The moving link of a robot arm bolts to this cover, which also carries the reducer shaft's front bearing and seal. Depths run rearward from the link's face.

- Link: pilot 95 h7, twelve M3 bolts on 84 mm from 15°, which also pass through the gear rim and bearing ring and clamp them; 125 N m of torque, 187 N m of tilt.
- A gear rim seats at 5 mm, and a steel bearing ring follows at 7.5 mm. Both are 89.995 mm across and must be centred on each other, up to 80 °C. A 76 × 1 mm O-ring seals the rim.
- Bearing: 42 mm outside, 7.1 to 14.1 mm, free to slide. A spring washer ahead of it, 36.5 × 41.5 mm and 0.9 mm high, pushes forward with up to 141 N.
- Seal: 30 × 40 × 5 mm, fitted from the front.
- Behind the rim face a flexing sleeve of 49.07 mm bore surrounds the bearing.
- Four M3 × 10 screws on 84 mm from 30°, heads sunk; their threads start at 7.5 mm.
- A 2 mm pin at 0°, 41.7 mm out, reaches forward to 3.2 mm.
- Build rate: 3,000 a year.

One piece of C45 does the centring: steel keeps its fit on the steel ring at 80 °C, where aluminium would open by 0.06 mm. It is turned from a slug, with the 90 mm bore, bearing seat and seal seat bored last in one chucking.

The skirt is 2.5 mm thick and ends at 10.5 mm, so it covers the whole gear rim and 3 mm of the bearing ring. The bearing sits in a boss 46 mm across, which stands at least 1.4 mm clear inside the flexing sleeve. A 1 mm web between bearing and seal takes the spring washer's push.

The screw heads are sunk 3.1 mm, which leaves 1.9 mm of steel under them and 5.6 mm of thread engaged. The pin's hole is blind and 2 mm deep, so the cover shuts the pin in. The O-ring groove is 0.75 mm deep. The link's face also has a ring-shaped recess, 1 mm deep.

The model, in FreeCAD:

```python
"""Front cover. Carries the front seal and bearing. Its skirt centres the gear rim on the bearing ring."""

import math
import FreeCAD as App
import Part
from FreeCAD import Vector

EDGE = 0.5
SMALL_EDGE = 0.3
M3_CLEAR = 3.5
SINK_D, SINK_DEPTH = 6.2, 3.1
HOST_PLAY = 0.015  # about the middle of h7, on the link's pilot
COVER_D, COVER_END_Z = 95, 10.5
RECESS_IN_D, RECESS_OUT_D, RECESS_DEPTH = 50, 70, 1
FRONT_HOLES, FRONT_CIRCLE_D, FRONT_HOLE_ANGLE = 12, 84, 15
SCREWS = 4
FRONT_SCREW_ANGLE = 30
BOSS_D, BOSS_END_Z, WEB_D, WEB_W = 46, 14.5, 38, 1
PIN_HOLE_DEPTH = 2
SEAL_D, SEAL_W, SEAL_SET = 40, 5, 0.2
BEARING_D = 42
SEAT_D = BEARING_D + 0.008
WASHER_Z = SEAL_SET + SEAL_W + WEB_W
RIM_Z = 5
BODY_D = 90
PLUG_SET = 0.3
PLUG_PIN_D = 2
PLUG_PIN_CLEAR = 2.2  # this cover's hole for the 2 mm pin
PLUG_PIN_EDGE = 1.5 * PLUG_PIN_D  # from the pin's axis to the outer end of the plug that it locks in the bearing ring
PLUG_PIN_R = BODY_D / 2 - PLUG_SET - PLUG_PIN_EDGE
CORD, GLAND_W, GLAND_DEPTH = 1, 1.5, 0.75
RIM_RING_BORE = 76
RIM_GLAND_D = RIM_RING_BORE + CORD


def half_section(*corners):
    """The section to revolve, from (diameter, z) corners. A third number chamfers its corner."""
    places = [Vector(corner[0] / 2, 0, corner[1]) for corner in corners]
    points = []
    for i, corner in enumerate(corners):
        place = places[i]
        if len(corner) == 3:
            size = corner[2]
            for neighbour in (places[i - 1], places[(i + 1) % len(places)]):
                points.append(place + (neighbour - place).normalize() * size)
        else:
            points.append(place)
    return Part.Face(Part.makePolygon(points + [points[0]]))


def revolve(section):
    """The full turn of a section about the Z axis."""
    return section.revolve(Vector(0, 0, 0), Vector(0, 0, 1), 360)


def polar(r, angle):
    return r * math.cos(math.radians(angle)), r * math.sin(math.radians(angle))


def on_circle(diameter, count, first=0):
    """The (x, y) of evenly spaced holes."""
    return [polar(diameter / 2, first + 360 * k / count) for k in range(count)]


FRONT_BOLTS = on_circle(FRONT_CIRCLE_D, FRONT_HOLES, FRONT_HOLE_ANGLE)
FRONT_SCREWS = on_circle(FRONT_CIRCLE_D, SCREWS, FRONT_SCREW_ANGLE)
PLUG_PIN = on_circle(2 * PLUG_PIN_R, 1)


def holes(places, diameter, z_from, z_to):
    """The cylinders that cut plain holes between two depths."""
    return [Part.makeCylinder(diameter / 2, abs(z_to - z_from), Vector(x, y, min(z_from, z_to))) for x, y in places]


def gland(diameter, z_face, way):
    """The section of an O-ring groove in the face at z_face."""
    floor = z_face + way * GLAND_DEPTH
    return half_section((diameter - GLAND_W, z_face), (diameter + GLAND_W, z_face), (diameter + GLAND_W, floor), (diameter - GLAND_W, floor))


cover = revolve(half_section(
    (SEAL_D, 0, SMALL_EDGE), (COVER_D - HOST_PLAY, 0, EDGE), (COVER_D - HOST_PLAY, COVER_END_Z, EDGE),
    (BODY_D, COVER_END_Z, SMALL_EDGE), (BODY_D, RIM_Z), (BOSS_D, RIM_Z), (BOSS_D, BOSS_END_Z, SMALL_EDGE),
    (SEAT_D, BOSS_END_Z, SMALL_EDGE), (SEAT_D, WASHER_Z), (WEB_D, WASHER_Z), (WEB_D, WASHER_Z - WEB_W), (SEAL_D, WASHER_Z - WEB_W)))
cover = cover.cut(revolve(half_section(
    (RECESS_IN_D - 2 * RECESS_DEPTH, 0), (RECESS_IN_D, RECESS_DEPTH), (RECESS_OUT_D, RECESS_DEPTH),
    (RECESS_OUT_D + 2 * RECESS_DEPTH, 0))))
cover = cover.cut(revolve(gland(RIM_GLAND_D, RIM_Z, -1)))
cover = cover.cut(holes(FRONT_BOLTS, M3_CLEAR, 0, RIM_Z))
cover = cover.cut(holes(FRONT_SCREWS, M3_CLEAR, 0, RIM_Z))
cover = cover.cut(holes(FRONT_SCREWS, SINK_D, 0, SINK_DEPTH))
cover = cover.cut(holes(PLUG_PIN, PLUG_PIN_CLEAR, RIM_Z, RIM_Z - PIN_HOLE_DEPTH))

result = cover
Part.show(result)
```
